This part carries the stator and bearings of a tiny drone motor that hangs under a plastic pad. Depths are measured down from the pad's seat face, radii from the motor axis.

- Three M1.4 x 0.3 screws on a 6.6 mm circle come through the pad and reach 2 mm deep.
- Ribs in the pad stand 3.13 mm from the axis, opposite each screw.
- Two ball bearings, 1.5 x 4 x 2 mm, at depths 0 to 2 and 4.3 to 6.3 mm, in line.
- A stator core, bore 4.74 mm, is bonded on at depths 3.3 to 5.7 mm.
- The rotor's rim, 9.7 to 10.5 mm across, turns with its top at depth 2.4 mm.
- Opposite one screw, a lead tab 3.4 mm wide fills depths 0 to 1.5 mm from the ribs outward. Three winding ends rise to it 3.65 to 3.85 mm from the axis.
- Torque 1.9 mN m; speed up to 65,250 rpm.
- 400,000 a year.

Both bearings must be in line, so I turn the tube and both seats in one chucking, from 6061-T6 aluminium for low mass. The seats are 3.99 mm for a light press. Between them the bore steps down to 3.2 mm, which stops both outer rings and clears the inner ones. The upper seat lies behind this step, so a small back-boring tool cuts it through the 3.2 mm bore.

The tube is 4.7 mm outside, leaving about 0.35 mm of wall round the lower bearing; the upper one sits in the flange. A 5.1 mm collar stops the stator at its height.

The flange is a 2 mm thick rounded triangle, milled and tapped right through, so the screws use its full thickness. Its flats lie 3.05 mm from the axis, 0.08 mm inside the pad's ribs.

Opposite one ear, a 0.5 mm tongue supports the lead tab from below. A 1.6 mm hole in it lets the winding ends rise. Tongue and flange share an underside at 2 mm depth, 0.4 mm above the turning rim.

The part in FreeCAD (millimetres):

```python
"""Motor base. The motor's axis is z, pointing up; the pad's seat face lies at z = 21 (SEAT_Z), so a depth is 21 - z."""

import math

import FreeCAD as App
import Part
from FreeCAD import Vector

SEAT_Z = 21
BOLT_CIRCLE = 6.6
BEARING_D = 4
BEARING_W = 2
BEARING_PRESS = 0.01
FLANGE_T, EAR_D, TUBE_D, TUBE_Z, STEP_D, STOP_D = 2, 2.8, 4.7, 14.7, 3.2, 5.1
TONGUE_R, TONGUE_FILLET, TONGUE_HOLE = 1.8, 1, 1.6  # the flange's tongue carries the lead tab, and the winding's ends rise through it
LEAD_IN = 0.1
SEAT_LEAD_IN = 0.2
BOLT_D = 1.4
STATOR_TOP = 17.7
TAB_T = 1.5
TAB_Z, FLANGE_FLAT = SEAT_Z - TAB_T, BOLT_CIRCLE / 4 + EAR_D / 2
TONGUE_X = -FLANGE_FLAT - TONGUE_FILLET


def turned(*profile):
    """A round piece about z from its half section: radius, height."""
    points = [Vector(r, 0, z) for r, z in profile]
    face = Part.Face(Part.makePolygon(points + points[:1]))
    return face.revolve(Vector(0, 0, 0), Vector(0, 0, 1), 360)


def bolt_points(z):
    """The three bolts' centres at height z."""
    angles = [math.radians(a) for a in (0, 120, 240)]
    return [Vector(BOLT_CIRCLE / 2 * math.cos(a), BOLT_CIRCLE / 2 * math.sin(a), z) for a in angles]


def flange_outline(z):
    """The base's hub with three ears."""
    corners = bolt_points(z)
    return Part.Face(Part.makePolygon(corners + corners[:1])).makeOffset2D(EAR_D / 2)


def tongue_outline(z):
    """The tongue's round end, with a fillet on each side where it meets the flange's flat."""
    y = TONGUE_R + TONGUE_FILLET
    d = TONGUE_FILLET * math.sqrt(0.5)
    flat_top, flat_bottom = Vector(-FLANGE_FLAT, y, z), Vector(-FLANGE_FLAT, -y, z)
    end_top, end_bottom = Vector(TONGUE_X, TONGUE_R, z), Vector(TONGUE_X, -TONGUE_R, z)
    curves = [
        Part.LineSegment(flat_bottom, flat_top),
        Part.Arc(flat_top, Vector(TONGUE_X + d, y - d, z), end_top),
        Part.Arc(end_top, Vector(TONGUE_X - TONGUE_R, 0, z), end_bottom),
        Part.Arc(end_bottom, Vector(TONGUE_X + d, -y + d, z), flat_bottom),
    ]
    return Part.Face(Part.Wire([c.toShape() for c in curves]))


under, seat = SEAT_Z - FLANGE_T, (BEARING_D - BEARING_PRESS) / 2

flange = flange_outline(under).extrude(Vector(0, 0, FLANGE_T))

tongue = tongue_outline(under).extrude(Vector(0, 0, TAB_Z - under))
tongue = tongue.cut(Part.makeCylinder(TONGUE_HOLE / 2, TAB_Z - under, Vector(TONGUE_X, 0, under)))

tube = turned((0, TUBE_Z), (TUBE_D / 2 - LEAD_IN, TUBE_Z), (TUBE_D / 2, TUBE_Z + LEAD_IN), (TUBE_D / 2, STATOR_TOP), (STOP_D / 2, STATOR_TOP), (STOP_D / 2, under), (0, under))
bore = turned((0, TUBE_Z), (seat + LEAD_IN, TUBE_Z), (seat, TUBE_Z + LEAD_IN), (seat, TUBE_Z + BEARING_W), (STEP_D / 2, TUBE_Z + BEARING_W), (STEP_D / 2, SEAT_Z - BEARING_W),
              (seat, SEAT_Z - BEARING_W), (seat, SEAT_Z - SEAT_LEAD_IN), (seat + SEAT_LEAD_IN, SEAT_Z), (0, SEAT_Z))

base = flange.multiFuse([tongue, tube]).removeSplitter()
base = base.cut(bore)
for point in bolt_points(under):
    base = base.cut(Part.makeCylinder(BOLT_D / 2, FLANGE_T, point))

result = base.removeSplitter()
Part.show(result)
```
